An angle sensor has two stages of 18 poles, and each pole needs a coil of 300 turns of 0.12 mm wire. This part carries one coil, insulates it, and holds its two terminals.

- Pole: 7 wide and 4 high, though a stack may be 7 % too high. It runs from its tip at radius 60.3 to its root at 71. The part is pushed on from the tip.
- Terminals: pins of 0.8, parallel to the sensor's axis, 69.8 out along the pole and 4.8 either side of its middle. The wire's ends are wrapped on them, and they are soldered into a board below.
- The other stage lies 9 mm above or below, turned by half a pole pitch. The upper stage's pins pass the lower poles 7.4 from their middle.
- 54,000 a year, all alike.

At 54,000 a year a moulded former pays for its tool. PBT with 30 % glass keeps thin walls stiff and stands a short soldering of the pins.

The window is 7.1 × 4.4, which also passes a stack that is 7 % too high. It widens toward the root by its draft. The tube's walls are 0.9 at the tip, and a little less toward the root. Between the cheeks 5.7 is left: 300 turns have 3.4 mm² of copper, and a winding 1.2 thick gives them 6.8 mm².

The inner cheek is 0.9 thick. The outer one is 2.4, since it holds the two pins, which are glued into holes 0.9 wide and 3.5 deep. A slot 2 wide in it lets the wire's ends out.

At 8.6 high, bobbins of the two stages pass with 0.4 between them. At 12 wide, the lower ones leave 1 mm to the upper stage's pins.

CAD program (FreeCAD, mm):

```python
"""Resolver bobbin. A coil former along X, parted at Z = 0. The origin lies at radius 66.5 and half the pole's height, with X toward the root and Z up. The wire's ends leave by a slot in the outer cheek, and are wrapped on its pins."""

import math

import FreeCAD as App
import Part
from FreeCAD import Vector

SLIP = 0.1  # play of a slip or bonded fit
FREE = 0.4  # play where a piece is located by something else
SHEET_T = 0.5
RESOLVER_SHEETS = 8
POLE_W = 7
RESOLVER_H = RESOLVER_SHEETS * SHEET_T
BOBBIN_L = 9
BOBBIN_W = 12
BOBBIN_H = 8.6
BOBBIN_WALL = 0.9
BOBBIN_DRAFT = 0.7
PIN_CHEEK, WIRE_SLOT = 2.4, 2  # the bobbin's outer cheek carries its two pins
PIN_D = 0.8
PIN_GAUGE = 9.6
PIN_SUNK = 3.5
WINDOW_W, WINDOW_H = POLE_W + SLIP, RESOLVER_H + FREE  # a bobbin also goes on a stack that is 7 % too high
TUBE_W, TUBE_H = WINDOW_W + 2 * BOBBIN_WALL, WINDOW_H + 2 * BOBBIN_WALL
CHEEKS = [((BOBBIN_WALL - BOBBIN_L) / 2, BOBBIN_WALL), ((BOBBIN_L - PIN_CHEEK) / 2, PIN_CHEEK)]  # middle and thickness
BOBBIN_PINS = [(CHEEKS[1][0], side * PIN_GAUGE / 2) for side in (-1, 1)]


def drafted_block(length, width, height, draft):
    """A block centred on Z that stands on Z = 0 and narrows upward by its draft."""
    x, y = length / 2, width / 2
    inset = height * math.tan(math.radians(draft))
    block = Part.makeWedge(-x, 0, -y, -y + inset, -x + inset, x, height, y, y - inset, x - inset)
    return block.rotated(Vector(0, 0, 0), Vector(1, 0, 0), 90)


def bobbin_window():
    """The opening for the pole, which widens toward the yoke by its draft."""
    window = drafted_block(WINDOW_H, WINDOW_W, BOBBIN_L, -BOBBIN_DRAFT)
    window = window.rotated(Vector(0, 0, 0), Vector(0, 1, 0), 90)
    return window.translated(Vector(-BOBBIN_L / 2, 0, 0))


cored = True

window = bobbin_window()
tube = drafted_block(BOBBIN_L - BOBBIN_WALL, TUBE_W, TUBE_H / 2, BOBBIN_DRAFT)
cheeks = [
    drafted_block(thickness, BOBBIN_W, BOBBIN_H / 2, BOBBIN_DRAFT).translated(Vector(x, 0, 0))
    for x, thickness in CHEEKS
]
half = tube.multiFuse(cheeks).removeSplitter()
bobbin = half.fuse(half.mirror(Vector(0, 0, 0), Vector(0, 0, 1))).removeSplitter()

slot = Part.makeBox(BOBBIN_L, WIRE_SLOT, BOBBIN_H, Vector(0, -WIRE_SLOT / 2, -TUBE_H / 2 - BOBBIN_H))
bobbin = bobbin.cut(slot)
for x, y in BOBBIN_PINS:
    bobbin = bobbin.cut(Part.makeCylinder((PIN_D + SLIP) / 2, PIN_SUNK, Vector(x, y, -BOBBIN_H / 2)))
if cored:
    bobbin = bobbin.cut(window)

result = bobbin.removeSplitter()
Part.show(result)
```
